- Supports a steel dust strip where a moving carriage lifts it. The strip stands still, and the bar slides along under it at up to 3 m/s, all day, without regular oiling.
- Seat: a pocket in the carriage, 68 x 10 mm with fully round ends and 3 mm deep, lying across the travel. Two M3 threads in its floor, 15 mm either side of the middle.
- Strip: 66 mm wide, 0.3 mm thick. Its underside must run 5 mm above the pocket's floor.
- Load: about 10 N downward. The strip's bends each hold 282 N mm and lie 57 mm apart, so 2 x 282 / 57.
- Nothing may scratch or catch the strip, in either direction of travel.
- Dry hall, 5 to 40 °C, some cardboard dust.
- Two in each machine, 800 a year.

A strip that is rubbed at 3 m/s with no regular oil needs a soft, slippery support. Acetal slides well on steel and wears before the strip does. The load is only about 10 N, so strength doesn't decide anything.

The bar is 67.8 x 9.8 mm with round ends, 0.2 mm smaller than its pocket each way, and carries the strip over practically its whole width. It is 5 mm high: 3 mm sit in the pocket, which holds it against the drag, and 2 mm stand out to keep the strip off the carriage's metal. The top edge is rounded to 1 mm all round, so the strip meets no sharp outer edge in either direction.

Both screw heads lie in counterbores 2.5 mm deep. An M3 button head is about 1.7 mm high and stays below the sliding face. So plain a shape is milled from acetal strip without a mould.

CAD program (CadQuery, mm):

```python
"""Sliding bar. It carries the lifted strip, and is screwed into its pocket."""

import cadquery as cq

HEIGHT = 100
CLEAR = {3: 3.4, 4: 4.5, 5: 5.5, 6: 6.6}
COUNTERBORE = {3: 6, 4: 8, 5: 9.5, 6: 11}
STRIP_RISE = 10
CHANNEL_FLOOR_H = 108
BAR_LENGTH = 68
BAR_WIDTH = 10
BAR_SUNK = 3
BAR_PLAY, BAR_R, BAR_GRIP, BAR_SCREW_YS = 0.2, 1, 2.5, (-15, 15)
BAR_H = CHANNEL_FLOOR_H - BAR_SUNK

height = HEIGHT + STRIP_RISE - BAR_H
bar = (
    cq.Workplane("XY")
    .slot2D(BAR_LENGTH - BAR_PLAY, BAR_WIDTH - BAR_PLAY, 90)
    .extrude(height)
    .faces(">Z")
    .edges()
    .fillet(BAR_R)
    .faces(">Z")
    .workplane()
    .pushPoints([(0, y) for y in BAR_SCREW_YS])
    .cboreHole(CLEAR[3], COUNTERBORE[3], height - BAR_GRIP)
)

result = bar
```
